This part is one of ten parallel moving contacts in each pole of a 1600 A breaker; a year's build takes 60,000.

Measure from its pivot, a fixed 6 mm pin, with x along the finger toward the contact and y away from the fixed contact.
- A contact tip, 5.5 mm wide, 12 long and 3 thick, is brazed on at x = 80, its base at y = −8.
- A 6 mm stop pin lies at x = 30, y = −11.
- A compression spring of 5.8 mm outside diameter pushes toward −y at x = 28, ending at y = 6.
- Two 16 mm² flexible leads are welded to the end face at x = −12, at y = −5 and 1.5.

Neighbouring fingers sit at 6.1 mm pitch. It carries 160 A continuously and presses its tip with about 26 N, turning about 3° as it does so.

Current decides the material: ETP copper. The 6.1 mm pitch allows a 6 mm thickness with 0.1 mm between neighbours. Blanking from strip suits 60,000 a year. Afterwards the pivot is reamed and the burrs are tumbled off, as they would bind neighbouring fingers across that 0.1 mm.

The finger is 16 mm high and runs from 12 mm behind the pivot to 88 mm ahead. At the pivot hole 9.75 mm of height remains, so 160 A passes through 58.5 mm² at 2.7 A/mm². The bore is 6.25 mm, which lets the finger rock freely on its 6 mm pin and align with the fixed contact.

A shallow seat, 2 mm deep with sloping sides, keeps the spring at x = 28. There the tip force bends the copper with 26 × 52 = 1,350 Nmm, only about 7 MPa in the remaining 14 mm. The straight lower edge serves both the stop pin and the brazed tip. The upper front corner is cut away, and all outer corners are rounded for the die.

The model, in CadQuery:

```python
"""Main finger."""

import cadquery as cq

FINGER_T = 6
FINGER_H = 16
FINGER_TAIL = 12
MAIN_REACH = 80
SPRING_REACH = 28
MAIN_SEAT = 2
DOWEL = 6
FINGER_PLAY = 0.25


def outline(corners, t):
    """A plate of thickness t through corners (x, y, radius)."""
    plate = cq.Workplane("XY").polyline([c[:2] for c in corners]).close().extrude(t)
    for x, y, r in corners:
        plate = plate.edges("|Z").edges(cq.selectors.NearestToPointSelector((x, y, t / 2))).fillet(r)
    return plate


def spring_seat(depth):
    return [(SPRING_REACH + 6, EDGE, 2), (SPRING_REACH + 3.6, EDGE - depth, 1), (SPRING_REACH - 3.6, EDGE - depth, 1), (SPRING_REACH - 6, EDGE, 2)]


EDGE = FINGER_H / 2
TAIL = [(-FINGER_TAIL, EDGE, 1), (-FINGER_TAIL, -EDGE, 1)]
FINGER = TAIL + [(MAIN_REACH + 8, -EDGE, 2), (MAIN_REACH + 8, 2, 4), (MAIN_REACH - 4, EDGE, 8)] + spring_seat(MAIN_SEAT)

result = (
    outline(FINGER, FINGER_T)
    .faces(">Z")
    .workplane(origin=(0, 0, 0))
    .hole(DOWEL + FINGER_PLAY)
)
```
